- One of a pair that hinges a round steel mark to the arm of a pistol target.
- Measure from the hinge pin's axis. The pin is 8 mm in diameter and passes through both lugs, with the arm between them.
- The mark's flat back lies 12 mm in front of the axis. Its tang is 21.95 mm wide and ends 12 mm below the axis; the disc starts 15 mm above and goes on to 117 mm. The lug is joined to this back for good.
- The arm is 8.1 mm thick with its paint, and needs about 1 mm of side play between the lugs.
- A magnum hit puts 37 kN on the pin, half on each lug.
- Used outdoors.
- Two per target, 20,000 a year.

Half of 37 kN is 18.5 kN on one hole. In 6.35 mm plate that is 18,500 / (8 × 6.35) = 364 MPa of bearing pressure. S355 stands about 530 before the hole stretches, and it welds readily to hard plate. Two such lugs, flush with the tang's sides, leave 9.25 mm between them, or 1 mm of play once they are painted.

The lug is a 44 × 28 mm rectangle standing on edge. Its lower end is flush with the tang's end, and its upper end reaches 17 mm onto the disc, so the weld runs over both. It extends 16 mm behind the pin, which leaves 11.7 mm of steel behind the hole.

The hole is 8.6 mm, with room for the coat. The rear corners are rounded, 6 mm at the lower end and 1.5 mm at the upper. The lug is laser cut, and the outline serves left and right alike.

The part in CadQuery (millimetres):

```python
"""Short lug."""

import cadquery as cq

HINGE_HOLE = 8.6                # in arm and lugs, with room for the coat
SETBACK = 12                    # from the pin to the back of its plate
LUG_T = 6.35
SHORT_LUG = 44
LUG_NOSE, LUG_NOSE_R, LUG_R = 12, 6, 1.5            # the nose reaches so far past the pin
LUG_DEPTH = 28
length = SHORT_LUG

result = (
    cq.Workplane("YZ")
    .moveTo(SETBACK - LUG_DEPTH, -LUG_NOSE)
    .rect(LUG_DEPTH, length, centered=False)
    .moveTo(0, 0)
    .circle(HINGE_HOLE / 2)
    .extrude(LUG_T / 2, both=True)
    .edges("|X").edges("<Y").edges(">Z").fillet(LUG_R)
    .edges("|X").edges("<Y").edges("<Z").fillet(LUG_NOSE_R)
)
```
